A carriage climbs a mast of two upright columns. On each side of its plate a block carries three wheels that run along the column's outer face. This brief is for that block.

Datum: the plate's face, on the line of the wheel axles, at mid-height.
- The plate is 10 mm thick and has M6 threads at 28.5 mm above and below the datum.
- Wheels: 40 mm across, at 0 and 57 mm above and below, on M6 x 25 screws. Bearing and spacer take 12 mm of each screw and put the wheel's middle 9 mm off the block.
- The wheels' middle plane must lie 25 mm from the plate.
- The column's face is 17.1 mm from the axle line, and the column starts 5 mm off the plate.
- Each wheel loads its screw with up to 85 N.
- To preload the wheels, the block must shift at least 0.4 mm toward or away from the column, pushed on its outer edge, then lock.
- Yearly need: 600.

The wheels' plane fixes the thickness: 25 - 9 = 16 mm. That also gives the axle screws 13 mm of thread, over two diameters, in aluminium 6061-T6.

The block stands partly beside the column, so its width is limited. At 25 mm it leaves 17.1 - 12.5 = 4.6 mm, and 4.1 mm when shifted fully in. Its straight outer edge is the face to push on. It is 142 mm long, which leaves 14 mm beyond the outer axles.

The two fixing holes are 7 mm for M6 screws, so the block can move 0.5 mm each way. Their counterbores are 12 mm for a 10 mm head, which leaves room for that shift. They leave 7 mm under the head, so an M6 x 16 screw gets 9 mm of the plate's 10 mm thread.

It is milled from a block; 600 a year doesn't repay a die.

The part in FreeCAD (millimetres):

```python
"""Wheel block. Its two fixing screws have 0.5 of play each way, within which the block is pushed to preload the wheels."""

import FreeCAD as App
import Part
from FreeCAD import Vector

X = Vector(1, 0, 0)
PLATE_H = 142
WHEEL_PITCH = 57
WHEEL_BLOCK_T, WHEEL_BLOCK_W, WHEEL_BLOCK_SEAT = 16, 25, 7


def holes(points, face, d, depth):
    """Plain holes into the face that looks along `face`."""
    return [Part.makeCylinder(d / 2, depth, Vector(*p), face * -1) for p in points]


def row(count, pitch, middle=0):
    return [middle + (k - (count - 1) / 2) * pitch for k in range(count)]


block = Part.makeBox(WHEEL_BLOCK_T, WHEEL_BLOCK_W, PLATE_H, Vector(0, -WHEEL_BLOCK_W / 2, -PLATE_H / 2))
block = block.cut(holes([(WHEEL_BLOCK_T, 0, z) for z in row(3, WHEEL_PITCH)], X, 6, WHEEL_BLOCK_T))  # M6
block = block.cut(holes([(WHEEL_BLOCK_T, 0, z) for z in row(2, WHEEL_PITCH)], X, 7, WHEEL_BLOCK_T))
block = block.cut(holes([(WHEEL_BLOCK_T, 0, z) for z in row(2, WHEEL_PITCH)], X, 12, WHEEL_BLOCK_T - WHEEL_BLOCK_SEAT))

result = block.removeSplitter()
Part.show(result)
```
